This block carries the sprung finger that moves a rack one step. It slides 80 mm in a wet gutter. 80 a year.

Datum: top face at the rocker pin's station; x towards the drive, y along the stroke.
- Guide rods: 10 mm stainless, x ±20, 27 mm down.
- Gutter: 80 mm wide inside, its sides end 21 mm down; clear length y −96 to 72 with the slider parked, which pushes towards −y. An overflow pipe ends 42 mm down.
- Drive plate: face at x 46, two M4 screws at y 33 and 63, 9 mm down.
- Rocker pin: 6 mm, pressed 17 mm deep at x 25.
- Finger: 4 mm thick, on a 5 mm pin at y 48, 13 mm down; its tail stops 8 mm below the pin. A spring 7 mm across stands at y 28, from 12 to 30 mm down.
- Two splash skirts, 14 mm over both, hang 4.2 mm below the top face.
- When parked, an 8 mm liquid stream at y −8 must fall through.

Finger load: 60 N at mid-stroke.

Acetal slides on stainless rods without oil or bushes and doesn't mind the wet, so the whole slider is one milled acetal block. Its rod bores are 10.1 mm and run the full 80 mm length. That is as long as the gutter allows with 4 mm spare at each end.

The body is 66 mm wide and leaves 7 mm to each gutter side. Towards the drive an arm reaches over the side. It is only 18 mm thick, so it passes about 3 mm above the metal.

A trough 24 mm wide and 7 mm deep runs along the top. The skirts hang in it with 2.8 mm below them, and drips run off its ends into the gutter. At the end that leads the push, y −12, a notch 24 mm wide and 26 mm long goes right through for the stream.

The finger sits in a 4.4 mm slot whose floor, 21 mm down, stops its tail. A 3 mm hole drains the spring's pocket.

The model, in CadQuery:

```python
"""Slider. The outlet's stream falls through its notch, and drips run off the ends of its trough, both into the gutter; the arm reaches over the gutter's side to the yoke. The origin is on its top face, abreast of the rocker pin."""

import math
import cadquery as cq

TUBE_PITCH, TUBES = 64, 5
SOLE_W, PLACES = 73.6, 6
PASSING = 2  # between a crossing rack and the lane that has been pushed home
LANE = TUBE_PITCH * TUBES / 2  # middle of each lane
COLUMN = (SOLE_W * (PLACES - 1) + PASSING) / 2  # where racks cross from lane to lane
YOKE_SCREW = 15
STEP_MOTOR = dict(yoke_screws=131)
ROD_BORE = 10.1
SLIDE_TOP, SLIDER_W, SLIDER_H, SLIDER_Y, GUIDE_X, GUIDE_Z = 140, 66, 36, (-12, 68), 20, 113
SLIDER_ARM, SLIDER_ARM_T, TROUGH_W, TROUGH_DEPTH, WEEP_D = 46, 18, 24, 7, 3
FINGER_T = 4
FINGER_PIVOT = 48
FINGER_Z = 127
FINGER_STOP = 8
PIVOT_PIN = 5
PIVOT_PIN_END = 8
SPRING_D = 7
SPRING_L = 18
SPRING_ARM = 20
SPRING_SEAT = 1
SLIDER_NOTCH = 26  # deep, under the outlet when the slider is parked
GUTTER_Y = sum(SLIDER_Y) / 2
ROCKER_PIN = 6
PIN_DEPTH = 17
PITCH = {2: 0.4, 3: 0.5, 4: 0.7, 5: 0.8, 6: 1, 8: 1.25, 10: 1.5}
CORE = {2: 1.6, 3: 2.5, 4: 3.3, 5: 4.2, 6: 5, 8: 6.8, 10: 8.5}
LEAD_IN = 0.5
X, Y, Z = cq.Vector(1, 0, 0), cq.Vector(0, 1, 0), cq.Vector(0, 0, 1)
SIDES = (-1, 1)


def bore(body, points, way, d, depth):
    for p in points:
        body = body.cut(cq.Workplane(obj=cq.Solid.makeCylinder(d / 2, depth, cq.Vector(*p), way)))
    return body


def tap(body, points, way, d, depth):
    """A blind thread, drilled three pitches deeper."""
    body = bore(body, points, way, d, depth)
    return bore(body, points, way, CORE[d], depth + 3 * PITCH[d])


def fit_bore(body, points, way, d, depth, blind=False):
    """A bore with a lead-in; under a blind one the drill goes deeper than the reamer."""
    body = bore(body, points, way, d, depth)
    if blind:
        body = bore(body, points, way, pilot(d), depth + 1)
    for p in points:
        body = body.cut(cq.Workplane(obj=cq.Solid.makeCone(d / 2 + LEAD_IN, d / 2, LEAD_IN, cq.Vector(*p), way)))
    return body


def pilot(d):
    """The drill that goes before a reamer."""
    step = 0.05 if d < 13 else 0.25
    return round(math.floor((d - 0.2) / step + 0.01) * step, 2)


def block(xs, ys, zs):
    size = [b - a for a, b in (xs, ys, zs)]
    return cq.Workplane("XY", origin=(xs[0], ys[0], zs[0])).box(*size, centered=False)


def about(middle, size):
    return middle - size / 2, middle + size / 2


half, pivot, spring = SLIDER_W / 2, FINGER_Z - SLIDE_TOP, [(0, FINGER_PIVOT - SPRING_ARM, 0)]
notch = (
    cq.Workplane("XY", origin=(0, SLIDER_Y[0], 0))
    .slot2D(2 * SLIDER_NOTCH, TROUGH_W, 90)
    .extrude(-SLIDER_H)
)
slider = (
    cq.Workplane("XY", origin=((SLIDER_ARM - half) / 2, GUTTER_Y, 0))
    .rect(SLIDER_ARM + half, SLIDER_Y[1] - SLIDER_Y[0])
    .extrude(-SLIDER_H)
    .edges("|Z")
    .fillet(2)
    .cut(block((half, SLIDER_ARM), SLIDER_Y, (-SLIDER_H, -SLIDER_ARM_T)))
    .cut(block(about(0, TROUGH_W), SLIDER_Y, (-TROUGH_DEPTH, 0)))
    .cut(notch)
    .cut(block(about(0, FINGER_T + 0.4), SLIDER_Y, (pivot - FINGER_STOP, 0)))
)
slider = fit_bore(slider, [(s * GUIDE_X, SLIDER_Y[1], GUIDE_Z - SLIDE_TOP) for s in SIDES], -Y, ROD_BORE, SLIDER_Y[1] - SLIDER_Y[0])
slider = bore(slider, spring, -Z, SPRING_D + 0.5, SPRING_L - SPRING_SEAT - pivot)
slider = bore(slider, spring, -Z, WEEP_D, SLIDER_H)
slider = fit_bore(slider, [(-half, FINGER_PIVOT, pivot)], X, PIVOT_PIN, half + PIVOT_PIN_END + 1, blind=True)  # the pin stands out, to be pulled
slider = fit_bore(slider, [(COLUMN - LANE, 0, 0)], -Z, ROCKER_PIN, PIN_DEPTH, blind=True)
slider = tap(slider, [(SLIDER_ARM, FINGER_PIVOT + s * YOKE_SCREW, STEP_MOTOR["yoke_screws"] - SLIDE_TOP) for s in SIDES], -X, 4, 16)

result = slider
```
